- One planet for every stage of a four-stage gearhead, three to a stage: 3,600 a year.
- Datum: the carrier's rear face, on the axis of the planet's pin.
- Pin: hardened, 3.00 mm across, standing out 3.5 mm.
- Sun: 12 teeth, profile shift +0.3. Ring: 54 internal teeth, shift -0.3. Both are module 0.4 and 20 degrees, with their common axis 6.6 mm from the pin.
- Room along the pin: 4.2 mm between carriers.
- Load: up to 105 N on the pin in the slowest stage. Speed: up to 4,200 rpm on the pin in the fastest.
- It is slid onto its pin, and the ring is then slid over it from the other end.
- Grease only.

Between 12 and 54 teeth, the planet has (54 - 12)/2 = 21. Its profile is shifted in by 0.3, which offsets the sun's shift and keeps the centres at 6.6 mm.

It is 4 mm wide, leaving 0.1 mm of play on each face. The bore is ground to 3.03 mm and runs straight on the hard pin: there are only 2 mm of steel between bore and tooth roots, and a bush would take up part of that. In the slowest stage 105 N over 3 by 2.8 mm gives 12.5 MPa.

The two ends differ because two things slide together. The bore is countersunk where it meets the pin, and the teeth are chamfered where the ring arrives.

At 3,600 a year one design for all stages pays. It is hobbed soft from turned 42CrMo4, hardened, and ground in the bore.

CAD program (build123d, mm):

```python
"""Planet. Its origin is on the pin's axis, in the end that the ring reaches first, 4.1 mm behind the carrier's rear face; +z points to that carrier."""

from math import acos, cos, degrees, pi, radians, sin, tan
from build123d import *

def polar(radius, angle, about=(0, 0)):
    return about[0] + radius * cos(radians(angle)), about[1] + radius * sin(radians(angle))


LEAD_IN = 0.3
FINE_MODULE = 0.4
FINE_ANGLE = 20
PLANET_TEETH = 21
SHIFT = 0.3
FINE_BACKLASH = 0.03
PLANET_W = 4
PLANET_BORE = 3.03


def half_section(*corners, plane=Plane.XZ):
    """What is revolved into a turned piece: corners (radius, height), with a chamfer as a third number."""
    with BuildSketch(plane) as section:
        with BuildLine():
            Polyline([c[:2] for c in corners], close=True)
        make_face()
        for corner in corners:
            if len(corner) > 2:
                chamfer(vertices().sort_by_distance((*corner[:2], 0))[0], corner[2])
    return section.sketch


def flank(module, teeth, angle, shift, backlash, root, tip):
    """Radius and angle from a tooth's middle, at the foot, the middle and the tip of its involute."""
    pressure = radians(angle)
    base = module * teeth / 2 * cos(pressure)
    at_base = (pi / 2 + 2 * shift * tan(pressure) - backlash / module) / teeth + tan(pressure) - pressure
    foot = max(base, root)
    return [(r, degrees(at_base - tan(acos(base / r)) + acos(base / r))) for r in (foot, (foot + tip) / 2, tip)]


def gear_outline(module, teeth, angle, shift=0.0, backlash=0.0, root=None, tip=None):
    """Involute teeth, the first one on +x."""
    root = root or module * (teeth / 2 + shift - 1.25)
    tip = tip or module * (teeth / 2 + shift + 1)
    side, pitch = flank(module, teeth, angle, shift, backlash, root, tip), 360 / teeth
    foot, foot_angle = side[0]
    with BuildSketch() as outline:
        with BuildLine():
            for turn in (k * pitch for k in range(teeth)):
                for way in (-1, 1):
                    ThreePointArc([polar(r, turn + way * a) for r, a in side])
                    if foot > root:
                        Line(polar(root, turn + way * foot_angle), polar(foot, turn + way * foot_angle))
                ThreePointArc([polar(tip, turn + way * side[2][1]) for way in (-1, 0, 1)])
                ThreePointArc([polar(root, turn + a) for a in (foot_angle, pitch / 2, pitch - foot_angle)])
        make_face()
    return outline.sketch


def fine_teeth(teeth, shift, lead_in_z):
    """A sun or planet, with its teeth chamfered at the end that goes into mesh first."""
    tip = FINE_MODULE * (teeth / 2 + shift + 1)
    with BuildPart() as gear:
        extrude(gear_outline(FINE_MODULE, teeth, FINE_ANGLE, shift, FINE_BACKLASH), PLANET_W)
        ends = [(tip + LEAD_IN, z, 2 * LEAD_IN) if z == lead_in_z else (tip + LEAD_IN, z) for z in (0, PLANET_W)]
        revolve(half_section((0, 0), *ends, (0, PLANET_W)), Axis.Z, mode=Mode.INTERSECT)
    return gear.part


with BuildPart() as planet:
    add(fine_teeth(PLANET_TEETH, -SHIFT, 0))
    with Locations((0, 0, PLANET_W)):
        CounterSinkHole(PLANET_BORE / 2, PLANET_BORE / 2 + LEAD_IN, counter_sink_angle=90)

result = planet.part
```
